- Job: the foot of a welded pedestal that carries an industrial robot. It spreads the load on a concrete floor.
- Datum: the plate's centre.
- Above: a box column, 600 x 600 outside with 15 mm walls, centred and welded on all round.
- Below: eight M20 anchor studs at (±640, 0), (0, ±640) and (±640, ±640), standing 85 mm out of the floor. Washers are 37 across.
- Loads: 18.4 kN m of tipping and 9.8 kN m of twist at the drives' peak; about 1.8 t of weight.
- Floor space: at most 1,600 x 1,600.
- Indoors, with plastic dust.
- 1,500 a year.

Tipping decides the thickness. Over the 1,280 mm between stud rows, 18.4 kN m pulls one row up with 14.4 kN. The row lies 340 mm outside the column, so the plate bends with 4.9 kN m there. If only the column's 600 mm of width carries it, a 20 mm plate sees 122 MPa, about half the 235 MPa yield of S235, which also welds easily.

The plate is 1,450 square. That leaves 85 mm from stud to edge, ample for the washers, and stays inside the floor space. The stud holes are 24 mm, since studs set in concrete are never quite in place. A 300 mm opening in the middle, where nothing bears, takes out 11 kg.

All of it is one flat outline, so it is laser-cut with corners of radius 10. It is painted after the pedestal is welded.

The part in OpenSCAD (millimetres):

```openscad
// Floor plate.

$fn = 192;

floor_plate = [1450, 1450, 20];
anchors = [for (i = [-1, 0, 1], j = [-1, 0, 1]) if (i != 0 || j != 0) [640 * i, 640 * j]];
anchor_hole = 24;
plate_corner = 10;
plate_vent = 300;

module rounded_rectangle(size, r) {
    offset(r = r)
        square([size[0] - 2 * r, size[1] - 2 * r], center = true);
}

linear_extrude(height = floor_plate[2])
    difference() {
        rounded_rectangle(floor_plate, plate_corner);
        circle(d = plate_vent);
        for (p = anchors)
            translate(p)
                circle(d = anchor_hole);
    }
```
